The ripper of a toy-sized bulldozer scratches carpet and loose material with three pointed teeth. Each sits under a shank.

- The shank ends in a flat, level face, about 15 x 7.8 mm.
- From it a round peg points down, 3.25 mm across and 3.6 mm long. Its axis is 5 mm behind the face's front edge, midway across.
- The floor is 11 mm below that face at the ripper's zero position. From there the drive can lower the teeth by about 12 mm more, to dig.
- The builder presses the tooth on by hand, without glue, in any position round the peg.
- Pressed down, it takes up to 6 N along its axis.
- If it snags, up to 12 N acts sideways at the point. It may then come off, but should not break, and must go back on.
- Users are 14 or older. Dry indoor use.
- 60,000 a year.

Any position round the peg means a round part, so the tooth is a small body of revolution, moulded in ABS with the bore facing one mould half.

It is 9.8 mm long, which keeps it 1.2 mm clear of the floor at the zero position; the drive takes it below the floor from there. The root is 7.8 mm across and sits flat on the shank, so downward force goes through that face and not through the peg.

The 3.2 mm bore is 0.05 mm tight on the peg, and at 4 mm deep it leaves 0.4 mm free, so the faces close first. The flank is a 30 mm arc that bulges outwards. At the bore's end it keeps about 1.4 mm of wall; a straight cone would leave 1.0.

A 12 N snag at the point, levered over the 3.9 mm root radius, asks 12 x 9.8 / 3.9 = 30 N of grip. The tight bore presses on the peg with about 14 MPa when new, which at a friction of 0.2 would grip with 14 x 36 mm² x 0.2 = 100 N over the peg's whole length. Pressing the tooth on would take about 100 N too. That is too much for a thumb on so small a point, even a rounded one: on a 1 mm radius it is about 100 / 3.1 = 32 MPa, which hurts. So the bore is widened to 3.4 mm over its first 2.6 mm. It grips only the last 1 mm of the peg, with about 14 x 10 mm² x 0.2 = 28 N, and the tooth may come off in a snag, as it is allowed to, with only 28 / 8.3 = 3 MPa of pull in the peg. Pressing it on takes about 28 N too, or 28 / 3.1 = 9 MPa on the point, which a thumb will still feel. The push and the snag both have to be tested.

The point is rounded to a 1 mm radius. A 0.4 mm point would be sharp to the touch, and could hurt the hand that presses the tooth on. It would also be too weak for the snag: 0.3 mm from its end it would be 0.74 mm across, and 12 N would bend it there with 12 x 0.3 / 0.04 = 90 MPa, where ABS bears about 45. The rounded point is 1.43 mm across there, which brings this down to 12 x 0.3 / 0.286 = 13 MPa.

CAD program (CadQuery, mm):

```python
"""Tooth, drawn point up: the root that sits on the shank is at z = 0."""

import cadquery as cq

U = 8
GAP = 0.2
BAR = 3.2
BEAM = U - GAP
TOOTH_L = 9.8
TIP_R = 1  # spares the hand, and bears a snag
TIP_EDGE = 0.888  # from the axis to where the flank runs smoothly into the tip
MOUTH, MOUTH_L = 3.4, 2.6  # the bore is free of the peg here, and grips only beyond

tooth = (
    cq.Workplane("XZ")
    .moveTo(0, 0)
    .lineTo(BEAM / 2, 0)
    .radiusArc((TIP_EDGE, TOOTH_L - TIP_R + (TIP_R**2 - TIP_EDGE**2) ** 0.5), -30)
    .radiusArc((0, TOOTH_L), -TIP_R)
    .close()
    .revolve(360, (0, 0, 0), (0, 1, 0))
    .cut(cq.Workplane("XY").circle(BAR / 2).extrude(4))
    .cut(cq.Workplane("XY").circle(MOUTH / 2).extrude(MOUTH_L))
)

result = tooth
```
